Design the driving pulley for the belt of a balancing machine. The motor turns at 280 to 2800 r/min and must drive a spindle at 250 to 2500, through a pulley of 112 mm on the spindle. Any shake from the drive disturbs the measurement.

Measure down from the shoulder on the motor's shaft. The shaft is 24 mm across and 50 long, with a parallel key 8 x 7 x 40 seated 4 deep, and an M8 thread in its end for a screw with a 38 mm washer. The belt is an eight-ribbed PJ to ISO 9982, pitch 2.34, and its middle must run at 36 mm. The plate that carries the motor ends at 15 mm and has an opening of 130 round the shaft.

Peak torque is 17 N·m at the spindle, so 17 x 100 / 112 = 15.2 N·m here. The air is dusty, 5 to 40 °C. Yearly need: 60.

The speeds ask for a ratio of 1.12, so the pulley is 112 / 1.12 = 100 mm across. It is turned from C45, broached, blackened and then balanced, since a keyway on one side leaves it out of balance. For this a half key, 40 mm long, lies in the keyway, as the motor's rotor is balanced with the other half.

Eight grooves of 40°, 2.05 mm deep, take up 8 x 2.34 = 18.7 mm in the middle of a rim 32 mm wide. The rim's top lies 20 mm below the shoulder, so it clears the motor's plate by 5. From there only a hub of 50 mm rises through the plate's opening to the shoulder.

The whole is 52 mm long, 2 more than the shaft. The end washer therefore clamps the pulley and not the shaft's end.

The bore is H7. Its keyway, 8 wide and 3.3 deep, leaves 9.7 mm of hub outside it. At peak the key carries 15.2 / 0.012 = 1270 N on 3 x 32 mm, or 13 N/mm².

The model, in FreeCAD:

```python
"""Motor pulley. z runs up from its lower end; the shoulder on the motor's shaft is at z = 52."""

from math import radians, tan
import FreeCAD as App
import Part
from FreeCAD import Vector

SPINDLE_STUB, MOTOR_STUB = 42, 24
KEYS = {SPINDLE_STUB: (12, 8, 5), MOTOR_STUB: (8, 7, 4)}  # ISO 773: width, height, depth in the shaft
KEY_IN_HUB = 3.3
MOTOR_PULLEY = 100
PULLEY_H = 52
RIM_H = 32
BORE_EDGE = 1
RIBS, RIB_PITCH, GROOVE_DEPTH, GROOVE_ANGLE = 8, 2.34, 2.05, 40  # ISO 9982, section PJ


def turned(profile):
    """Revolves an outline of (radius, z) about z."""
    points = [Vector(r, 0, z) for r, z in profile]
    section = Part.Face(Part.makePolygon(points + points[:1]))
    return section.revolve(Vector(0, 0, 0), Vector(0, 0, 1), 360)


def vees(radius, middle, depth):
    """The zigzag of a ribbed belt drive, upward."""
    mouth = RIB_PITCH / 2 - 0.17
    root = mouth - depth * tan(radians(GROOVE_ANGLE / 2))
    levels = [middle + (k - (RIBS - 1) / 2) * RIB_PITCH for k in range(RIBS)]
    return [p for z in levels for p in ((radius, z - mouth), (radius - depth, z - root), (radius - depth, z + root), (radius, z + mouth))]


def pulley(d, bore, hub):
    """A ribbed rim, a keyed bore (H7 on a j6 shaft), and the hub's outline from the rim upward."""
    r = d / 2
    body = turned([(bore / 2, 0), (r - 1, 0), (r, 1), *vees(r, RIM_H / 2, GROOVE_DEPTH), (r, RIM_H - 1), (r - 1, RIM_H), *hub, (bore / 2 + BORE_EDGE, PULLEY_H), (bore / 2, PULLEY_H - BORE_EDGE)])
    key_width = KEYS[bore][0]
    keyway = Part.makeBox(bore / 2 + KEY_IN_HUB, key_width, PULLEY_H, Vector(0, -key_width / 2, 0))
    return body.cut(keyway)


wheel = pulley(MOTOR_PULLEY, MOTOR_STUB, [(25, RIM_H), (25, PULLEY_H)])

result = wheel
Part.show(result)
```
